This is the side wall of a tower's front cover. Seen from the front, the tower is a column 40 mm wide with a head 100 mm wide that overhangs to the right. From the column's foot at the left side, the head's underside is 87 mm up and its top 273 mm up. A face plate closes the front. A 10 mm frame plate begins 55 mm behind it, 1.6 to 2 mm inside the outline, with corners rounded 20 mm above and 13.5 mm at lower right; a rear cover begins at 56.9 mm. A guard hangs on M3 pins on both sides, 23 mm back, 114 and 239 mm up; its M3 knob is at right, 218 mm up. The column's right side carries a post by M3 screws 5 mm back, 42 and 63 mm up, pulled up with 20 N that acts 32 mm in front of these screws and 18 mm out from the column. A 4.8 mm switch roller, its lever above it, looks out at left, 13 mm back and 70 mm up. 150 yearly.

The outline can be followed by one strip of sheet, open only at the column's foot. I laser it from 1.5 mm DC01, form its bends on brake and rolls, and powder coat it once the face plate is welded to its front edge.

The two shoulders have 20 mm outside radius and the lower right corner 13.5 mm, to follow the frame plate. The inner corner at the column is a plain brake bend of 1.5 mm. The strip is 56.5 mm deep: it laps the frame plate's edge by 1.5 mm, which locates the cover, and stops short of the rear one.

A 1.5 mm sheet holds only three turns of M3, so all seven threads are clinch nuts in 4.2 mm holes, pressed in before coating. The post's two lie close to the welded face, where the column is stiff. The roller's window is 7 × 20 mm: 1.1 mm clear at each side, and long enough for the lever.

CAD program (CadQuery, mm):

```python
"""Front hood, drawn in its place in the machine: the column's foot lies at Z 114, its left side at X -245 and the strip's front edge at Y 27; Y runs to the rear."""

import cadquery as cq

T, BEND = 1.5, 1.5  # sheet of the case, and its inside bend radius
WELL_Z = 112
GASKET_T = 3
GASKET_SQUEEZE = 1
TOW_L, TOW_R, TOW_BOTTOM, TOW_TOP, COLUMN_R = -245, -145, 201, 387, -205
FACE_Y = 25.5
SEAM_Y = 83.5
SHOULDER_R, CHIN_R = 20, 13.5
COLUMN_FOOT = WELL_Z + GASKET_T - GASKET_SQUEEZE
GUARD_BOTTOM = 182
GUARD_PIN_Y = 50
GUARD_PIN_Z = (228, 353)
KNOB_Z = 332
MICRO = (15.9, 27.8, 10.3)
MICRO_BUSH = (5, 8)
ROLLER_Z, ROLLER_WINDOW = GUARD_BOTTOM + 2, (7, 20)  # the guard presses the roller in only once it has dropped into its hooks
STRIP_POST = 10
STRIP_POST_Z = (150, 188)
CLINCH = {3: (4.2, 6.3, 1.5), 4: (5.4, 7.9, 2)}

STRIP_POST_Y = FACE_Y + T + STRIP_POST / 2
ROLLER_Y = FACE_Y + T + MICRO_BUSH[1] + MICRO[2] / 2


def column(inset):
    """The hood as a solid block, its sides and top moved in by inset; the bends keep their centres."""
    return (
        cq.Workplane("XZ", origin=(0, FACE_Y + T, 0))
        .moveTo(COLUMN_R - inset, COLUMN_FOOT)
        .lineTo(COLUMN_R - inset, TOW_BOTTOM - BEND)
        .tangentArcPoint((COLUMN_R + BEND, TOW_BOTTOM + inset), relative=False)
        .lineTo(TOW_R - CHIN_R, TOW_BOTTOM + inset)
        .tangentArcPoint((TOW_R - inset, TOW_BOTTOM + CHIN_R), relative=False)
        .lineTo(TOW_R - inset, TOW_TOP - SHOULDER_R)
        .tangentArcPoint((TOW_R - SHOULDER_R, TOW_TOP - inset), relative=False)
        .lineTo(TOW_L + SHOULDER_R, TOW_TOP - inset)
        .tangentArcPoint((TOW_L + inset, TOW_TOP - SHOULDER_R), relative=False)
        .lineTo(TOW_L + inset, COLUMN_FOOT)
        .close()
        .extrude(-(SEAM_Y - FACE_Y - T))
    )


def clinch_holes(x, points):
    """Cutters for clinch nuts in the sheet from x to x + T, at the points (y, z)."""
    return cq.Workplane("YZ", origin=(x, 0, 0)).pushPoints(points).circle(CLINCH[3][0] / 2).extrude(T)


guard_pins = [(GUARD_PIN_Y, z) for z in GUARD_PIN_Z]
strip_post_screws = [(STRIP_POST_Y, STRIP_POST_Z[0] + z) for z in (6, 27)]

roller_window = (
    cq.Workplane("YZ", origin=(TOW_L, 0, 0))
    .center(ROLLER_Y, ROLLER_Z)
    .rect(*ROLLER_WINDOW)
    .extrude(T)
    .edges("|X")
    .fillet(1)
)

hood = (
    column(0)
    .cut(column(T))
    .cut(clinch_holes(TOW_L, guard_pins))
    .cut(clinch_holes(TOW_R - T, guard_pins + [(GUARD_PIN_Y, KNOB_Z)]))
    .cut(clinch_holes(COLUMN_R - T, strip_post_screws))
    .cut(roller_window)
)

result = hood
```
